Under the belly of a drone we need a fixed mount that a camera slides on to from the front, by hand. 5,000 a year.

Datum: belly face, on the camera's pan axis; y runs rearward, depths are down from the belly. The belly has holes for 2.2 mm screws at x = ±6, y = -13 and +20. The camera's plate has its top at 6 mm depth. It carries lands at 4.75 mm depth, from x = 9.9 to 11.4 each side. Four hooks, 12 mm long, are centred at y = ±16. They stand outside x = 15.1, and their lips reach in to x = 12.2 at 3.1 mm depth; their tops are at 1.6 mm. The rear hooks should come to rest at y = 22. A sprung catch on the plate, 7 mm wide, rises to 4.1 mm depth with its steep face at y = -22.4.

A contact block, 13.9 x 5.9 mm, passes up into the belly at y = 6; its 16 x 8 mm flange stays below. The payload is 500 g at 3 g, plus 5 N from the contacts.

The hooks leave 1.65 mm between lip and land, so I run a 1.5 mm flange through that gap: 0.15 mm of play, enough to slide by hand. The flanges are 30 mm over their edges and 50 mm long.

The load is 0.5 x 3 x 9.81 + 5 = 20 N, or 5 N a hook. About 2.3 mm out from the web, over 12 mm of flange, that bends it to 2.6 MPa. On one hook alone it would be 10 MPa. Glass-filled nylon takes that easily and wears slowly.

The section is a channel, 19.4 mm wide inside with a 1.6 mm roof. It leaves room for screw heads and the contacts' flange, and it draws straight out of a two-part mould. The roof has the four screw holes and a 14 x 6 mm window. Ribs above the flanges stop the rear hooks at y = 22.1. The channel is closed in front by a wall that hangs 0.5 mm below the flanges, and the catch springs up behind it with 1 mm of overlap.

The part in CadQuery (millimetres):

```python
"""Rail. z runs up, and the belly face lies at z = 143; the camera's pan axis stands at x = 0, y = -34."""

import cadquery as cq

WALL = 1.5
DRAFT = 1
CLEAR = 2.4
BELLY = 143
RAIL_Y, RAIL_HALF, RAIL_FLANGE = (-58, -8), 15, (138.4, 139.9)
RAIL_SCREWS = [(s * 6, y) for s in (1, -1) for y in (-47, -14)]
CONTACT_Y, CONTACT = -28, (14, 6)
HOOKS_Y = (-50, -18)
HOOK_LONG = 12
PLATE_H = 9
UPPER_PLATE_Z = 128


def pad(x, y, z0, z1, draft=0):
    """A block x wide about the middle, from and to y, which draft narrows from z0 up to z1."""
    block = cq.Workplane("XY", origin=(0, (y[0] + y[1]) / 2, z0)).rect(x, y[1] - y[0])
    return block.extrude(z1 - z0, taper=draft) if draft else block.extrude(z1 - z0)


PLATE_TOP = UPPER_PLATE_Z + PLATE_H
RAIL_BASE = BELLY - 1.6

low, high = RAIL_FLANGE
stop_y = HOOKS_Y[1] + HOOK_LONG / 2

rail_room = pad(19.4, (RAIL_Y[0] + WALL, RAIL_Y[1] + 2), PLATE_TOP, RAIL_BASE, DRAFT)
openings = (
    cq.Workplane("XY", origin=(0, 0, RAIL_BASE))
    .pushPoints(RAIL_SCREWS)
    .circle(CLEAR / 2)
    .moveTo(0, CONTACT_Y)
    .rect(*CONTACT)
    .extrude(BELLY - RAIL_BASE)
)

rail = (
    pad(2 * RAIL_HALF, RAIL_Y, low, high)
    .edges("|Z")
    .fillet(1.5)
    .union(pad(22.6, RAIL_Y, low, BELLY, DRAFT))
    .union(pad(12, (RAIL_Y[0], RAIL_Y[0] + WALL), PLATE_TOP + 0.9, low))  # the plate's catch springs up behind this
    .union(pad(2 * RAIL_HALF - 1, (stop_y + 0.1, stop_y + 1.7), high, BELLY - 0.3, DRAFT))  # end stops
    .cut(rail_room)
    .cut(openings)
)

result = rail
```
